- Arm that turns a servo's rotation into the push and pull of a helicopter's swashplate link.
- Datum: the hub's lower face, z = 0, on the output axis. The servo's case ends 0.5 mm below.
- Output shaft: 25-tooth spline, 5.9 mm outside and 5.4 mm at the roots, from z = 0 to 3. A 2.6 mm screw with a 5.4 mm head holds the horn down.
- Link ball: on an M2 stud with a 3.8 mm collar and a nut 4 mm across flats, 20 mm from the axis. The ball hangs below the arm, its centre at z = -1.4; the collar bears at z = 1.8.
- The arm stands square across the case at mid-travel and swings 60° each way. The link's eye is 7 mm across. At the height of the ball's centre, the case's tower has a radius of 6.5 mm round the axis, and the roof beside it, on one side of mid-travel, is 12.1 mm wide. The roof's top is at z = -0.9.
- Owners may move the link to 10, 13 or 16 mm.
- 22.5 N at the ball at stall, 7.5 N lasting, reversing; with the link at 10 mm, 45 N and 15 N.
- Outdoors, with vibration. 60,000 a year.

The spline has fine teeth and the arm has to be light and stiff, which suits injection-moulded PA6-GF30.

The arm is 2 mm thick and tapers from 7.8 mm at the axis to 5 mm at the ball, following the bending moment. At the hub's edge, 22.5 N x 16 mm over a section 7.2 x 2 mm gives 21 MPa in bending. The ball hangs 4.2 mm below the arm's middle, which adds about 12 MPa of shear from twisting. With the link at 10 mm, 45 N gives 16 MPa in bending and 24 MPa of shear. Together they equal at most 44 MPa in tension, and moist PA6-GF30 breaks at about 100 MPa. A 0.3 mm radius blends the arm into the hub there, on top and underneath, since a sharp corner on either side could start a crack under the reversing load.

The hub is 8 mm across, which leaves 1 mm of wall round the spline. It's 4.5 mm high: 3 mm of spline, then a floor for the screw to clamp, with a 0.4 mm recess round the screw's head. A cone at the mouth leads the spline on.

The stud's hole is 2.1 mm. The three inner holes are 1.6 mm, so each needs opening up for an M2 stud. With the ball below the arm, they don't allow the full 60° of travel: the link's eye meets the roof at about 52° from the 16 mm hole and 42° from the 13 mm one, and rubs on the tower from the 10 mm one. In these holes the ball therefore goes on top of the arm with its nut below. Its centre is then at z = 7, so the link's eye swings at least 4 mm above the case and has the full 60°, and the stud's end clears the roof by 0.8 mm. The owner's instructions must say so. A shallow nick marks the rim opposite the arm.

The model, in build123d:

```python
"""Horn."""

import math
from build123d import *

DRAFT = 0.5
SLOPE = math.tan(math.radians(DRAFT))
RELIEF = 0.1
SPLINE_TEETH, SPLINE_D, SPLINE_ROOT_D, SPLINE_L, SPLINE_PLAY, SPLINE_LEAD = 25, 5.9, 5.4, 3, 0.02, 0.35  # 25T servo spline
HUB_D, HUB_H, HUB_RECESS_D, HUB_RECESS, HUB_R = 8, 4.5, 6.3, 0.4, 0.25
INDEX_W, INDEX_DEPTH = 0.4, 0.15  # nick in the hub's rim, opposite the arm
ARM_UNDER, ARM_T, ARM_ROOT_W, ARM_TIP_W, ARM_R = 1.8, 2, 7.8, 5, 0.3
ARM_TOP = ARM_UNDER + ARM_T
HORN_HOLES, HORN_HOLE_D, REACH, STUD_HOLE_D = (10, 13, 16), 1.6, 20, 2.1  # in the three inner holes the ball goes on top, to clear the case
HORN_SCREW_CLEAR = 2.8
ON_BASE = (Align.CENTER, Align.CENTER, Align.MIN)
HANGING = (Align.CENTER, Align.CENTER, Align.MAX)


def level(z):
    return Plane.XY.offset(z)


def polar(radius, degrees):
    return radius * math.cos(math.radians(degrees)), radius * math.sin(math.radians(degrees))


def at_height(shapes, z):
    """Those edges or faces that lie flat at height z."""
    return ShapeList(s for s in shapes if abs(s.bounding_box().min.Z - z) < 1e-3 and abs(s.bounding_box().max.Z - z) < 1e-3)


def tapered(diameter, height):
    """A drafted pin or boss: foot radius, top radius and height."""
    return diameter / 2, diameter / 2 - height * SLOPE, height


def flared(diameter, height):
    """A drafted pin or boss that is widest at its top."""
    return diameter / 2 - height * SLOPE, diameter / 2, height


def spline_outline(play=0.0, turn=0.0):
    pitch = 360 / SPLINE_TEETH
    tooth = [(SPLINE_ROOT_D, -0.38), (SPLINE_D, -0.12), (SPLINE_D, 0.12), (SPLINE_ROOT_D, 0.38)]
    with BuildSketch() as outline:
        Polygon(*(polar((d + play) / 2, turn + (k + part) * pitch) for k in range(SPLINE_TEETH) for d, part in tooth), align=None)
    return outline.sketch


with BuildPart() as horn:
    with BuildSketch(level(ARM_UNDER)) as arm:
        with BuildLine():
            Polyline((REACH, ARM_TIP_W / 2), (0, ARM_ROOT_W / 2), (0, -ARM_ROOT_W / 2), (REACH, -ARM_TIP_W / 2))
            TangentArc((REACH, -ARM_TIP_W / 2), (REACH, ARM_TIP_W / 2), tangent=(REACH, (ARM_ROOT_W - ARM_TIP_W) / 2))
        make_face()
    extrude(amount=ARM_T, taper=DRAFT)
    with Locations((0, 0, ARM_UNDER)):
        Cone(*tapered(HUB_D, HUB_H - ARM_UNDER), align=ON_BASE)
        Cone(*flared(HUB_D, ARM_UNDER), align=HANGING)
    fillet(at_height(horn.edges(), ARM_TOP), ARM_R)  # rounds the arm's edge and blends it into the hub
    fillet(at_height(horn.edges(), HUB_H), HUB_R)
    with BuildPart():  # the same radius under the arm, within its outline; it runs 0.01 into the hub to join it cleanly
        foot, foot_z = HUB_D / 2 - 0.01, ARM_UNDER - ARM_R
        extrude(arm.sketch, amount=ARM_R, dir=(0, 0, -1))
        with BuildSketch(Plane.XZ):
            with BuildLine():
                Polyline((foot + ARM_R, ARM_UNDER), (foot - ARM_R, ARM_UNDER), (foot - ARM_R, foot_z), (foot, foot_z))
                TangentArc((foot + ARM_R, ARM_UNDER), (foot, foot_z), tangent=(-1, 0))
            make_face()
        revolve(axis=Axis.Z, mode=Mode.INTERSECT)
    with Locations((0, 0, HUB_H)):
        CounterBoreHole(HORN_SCREW_CLEAR / 2, HUB_RECESS_D / 2, HUB_RECESS)
        Box(HUB_D / 2, INDEX_W, INDEX_DEPTH, align=(Align.MAX, Align.CENTER, Align.MAX), mode=Mode.SUBTRACT)
    with BuildSketch():  # 25T servo spline
        add(spline_outline(SPLINE_PLAY))
    extrude(amount=SPLINE_L, mode=Mode.SUBTRACT)
    Cone(SPLINE_D / 2 + RELIEF, SPLINE_D / 2 - SPLINE_LEAD, SPLINE_LEAD + RELIEF, align=ON_BASE, mode=Mode.SUBTRACT)
    with Locations(*((r, 0, ARM_TOP) for r in HORN_HOLES)):
        Hole(HORN_HOLE_D / 2)
    with Locations((REACH, 0, ARM_TOP)):
        Hole(STUD_HOLE_D / 2)

result = horn.part
```
